A 12 kV switchgear cabinet for indoor substations needs a base panel under its four cable compartments and the fault-gas channel behind them. x runs from the cabinet's middle, y back from its front, z up from the station floor.

- End walls: inner faces at x ±999, with 4.9 mm holes at z 12, y 300, 510 and 740.
- Plinth: its lower return has its top at z 2 and ends at y 64.
- Walls, partitions and cable clamps stand on a level face at z 26. The channel lies between y 394 and y 788; hardly any gas may escape downward from it.
- Cables rise at x ±250 and ±750, y 240, in rubber boots whose groove is 104 mm across and 2 mm wide.
- Clamp brackets: 4.9 mm holes 84 mm either side of each cable, at y 307.
- Four M12 floor anchors, reached from the cable compartments.
- The unit weighs 680 kg; condensation is possible.
- 200 a year.

The panel has to be a level deck 26 mm above the ground, open for cables in front and closed behind. I laser cut and fold it from 2 mm galvanised sheet: zinc stands the condensation, 2 mm fits the boots' groove, and 200 a year would not pay for a press tool.

All four edges turn down, which sets the height and stiffens the deck. The front edge ends in a 26 mm lip that lies on the plinth's return. The rear and end edges reach the ground. If the rear edge alone carried the unit, it would see 6,700 / (1,998 × 2) = 1.7 MPa. The end tabs stop 12 mm short of the front and rear folds, so the corners need no joint.

The 14 mm anchor holes are at x ±940, y 110 and 320, beside the outer cables and 59 mm from the end walls, where a spanner reaches them. But the deck is hollow there, 24 mm above the ground. An M12 anchor tightened to 60 N m pulls with 60 / (0.2 × 0.012) = 25,000 N, and the sheet alone dishes at about 4π × 250 × 2² / 4 = 3,100 N, an eighth of that. So an S235 steel spacer 24 mm high and 40 mm across, with a 14 mm bore, stands on the ground under each hole, and the anchors clamp 26 mm of steel. The pull presses the spacer's 1,100 mm² with 25,000 / 1,100 = 23 MPa, a tenth of its yield. The spacers are welded to the deck from below; then they, and both faces of the sheet at the weld, are zinc painted. Every hole in the deck lies ahead of y 394; in the channel's floor only two bend reliefs of 2 × 5 mm are open.

CAD program (build123d, mm):

```python
"""Floor."""

import math
from build123d import *

def polar(radius, angle, about=(0, 0)):
    return (about[0] + radius * math.cos(math.radians(angle)), about[1] + radius * math.sin(math.radians(angle)))


def offset_to(spot, origin):
    return (spot[0] - origin[0], spot[1] - origin[1], *spot[2:])


def heading(start, end):
    return math.degrees(math.atan2(end[1] - start[1], end[0] - start[0]))


ORIGIN = (0, 0)
SIDES = (-1, 1)
BAY, BAY_COUNT = 500, 4
BAYS = [BAY * (n - (BAY_COUNT - 1) / 2) for n in range(BAY_COUNT)]
SHEET, RELIEF, TAB = 2, 5, 26
BEND_RADIUS = {0.8: 0.8, 1: 1, 2: 2, 3: 4, 4: 5, 5: 7, 8: 10}  # by thickness
INSIDE = (BAY_COUNT * BAY - SHEET) / 2
TAB_INSET = 14
RIVET_HOLE = 4.9
FLOOR_Y = 64
FLOOR_Z = 26
FLOOR_RIVETS = [(y, 12) for y in (300, 510, 740)]
ANCHORS = [(s * 940, y) for s in SIDES for y in (110, 320)]  # all reached from the cable compartments
ANCHOR_HOLE, ANCHOR_SPACER = 14, 40  # diameters
CABLE_Y = 240
CABLE_HOLE = 104
CLAMP_DEEP = 50
BRACKET_RIVETS = [(s * 84, 17) for s in SIDES]
TANK_REAR = 788
PLANES = {"x": (Plane.YZ, 1), "y": (Plane.XZ, -1), "z": (Plane.XY, 1)}


def poly(*corners, origin=ORIGIN):
    """An outline through corners (u, v), or (u, v, radius) where they are rounded."""
    corners = [offset_to(c, origin) for c in corners]
    with BuildSketch() as outline:
        Polygon(*[c[:2] for c in corners], align=None)
        for corner in corners:
            if len(corner) > 2 and corner[2]:
                fillet(outline.vertices().sort_by_distance((*corner[:2], 0))[0], corner[2])
    return outline.sketch


def box(u0, u1, v0, v1, radius=0):
    return poly((u0, v0, radius), (u1, v0, radius), (u1, v1, radius), (u0, v1, radius))


def discs(diameter, *spots, origin=ORIGIN):
    with BuildSketch() as outline:
        with Locations(*[offset_to(s, origin) for s in spots or [origin]]):
            Circle(diameter / 2)
    return outline.sketch


def pad(axis, start, end, *outlines, less=(), mode=Mode.ADD):
    """Sketches outlines square to the axis (x: y, z; y: x, z; z: x, y) and extrudes them from start to end."""
    plane, way = PLANES[axis]
    with BuildSketch(plane.offset(way * start)) as section:
        add(outlines)
        if less:
            add(less, mode=Mode.SUBTRACT)
    extrude(section.sketch, amount=way * (end - start), dir=plane.z_dir, mode=mode)


def cut(axis, start, end, *outlines, less=()):
    pad(axis, start, end, *outlines, less=less, mode=Mode.SUBTRACT)


def bent(points, thick, radius):
    """The corners of a sheet's section. The points lie on the face that is outside the first bend."""
    ways = [heading(a, b) for a, b in zip(points, points[1:])]
    turns = [0, *[(b - a + 180) % 360 - 180 for a, b in zip(ways, ways[1:])], 0]
    side, near, far = math.copysign(1, turns[1]), [], []
    for point, way, turn in zip(points, [ways[0], *ways], turns):
        outer = turn * side > 0
        near.append((*point, turn and radius + thick * outer))
        far.append((*polar(thick / math.cos(math.radians(turn / 2)), way + turn / 2 + 90 * side, point), turn and radius + thick * (not outer)))
    return [*near, *far[::-1]]


def fold(axis, start, end, *points, thick=SHEET):
    """Folded sheet, seen along the axis."""
    pad(axis, start, end, poly(*bent(points, thick, BEND_RADIUS[thick])))


def end_tabs(axis, start, end, half, face, reach):
    """Relieves a web at x = -half and half, and folds a tab there from its face to reach."""
    cut(axis, start - SHEET, end + SHEET, *[box(s * (half - RELIEF), s * half, face - RELIEF, face + RELIEF) for s in SIDES])
    fold(axis, start, end, (-half, reach), (-half, face), (half, face), (half, reach))


with BuildPart() as floor:
    fold("x", -INSIDE, INSIDE, (FLOOR_Y - TAB, SHEET), (FLOOR_Y, SHEET), (FLOOR_Y, FLOOR_Z - SHEET), (TANK_REAR - SHEET, FLOOR_Z - SHEET), (TANK_REAR - SHEET, 0))
    end_tabs("y", FLOOR_Y + 12, TANK_REAR - TAB_INSET, INSIDE, FLOOR_Z, 0)
    rivets = [(x + u, CABLE_Y + CLAMP_DEEP + v) for x in BAYS for u, v in BRACKET_RIVETS]
    cut("z", FLOOR_Z - SHEET, FLOOR_Z, discs(CABLE_HOLE, *[(x, CABLE_Y) for x in BAYS]), discs(RIVET_HOLE, *rivets), discs(ANCHOR_HOLE, *ANCHORS))
    cut("x", -INSIDE, INSIDE, discs(RIVET_HOLE, *FLOOR_RIVETS))
    # Welded spacers carry the anchors' pull to the ground; they come last, as the cut above would nick them
    pad("z", 0, FLOOR_Z - SHEET, discs(ANCHOR_SPACER, *ANCHORS), less=[discs(ANCHOR_HOLE, *ANCHORS)])

result = floor.part
```
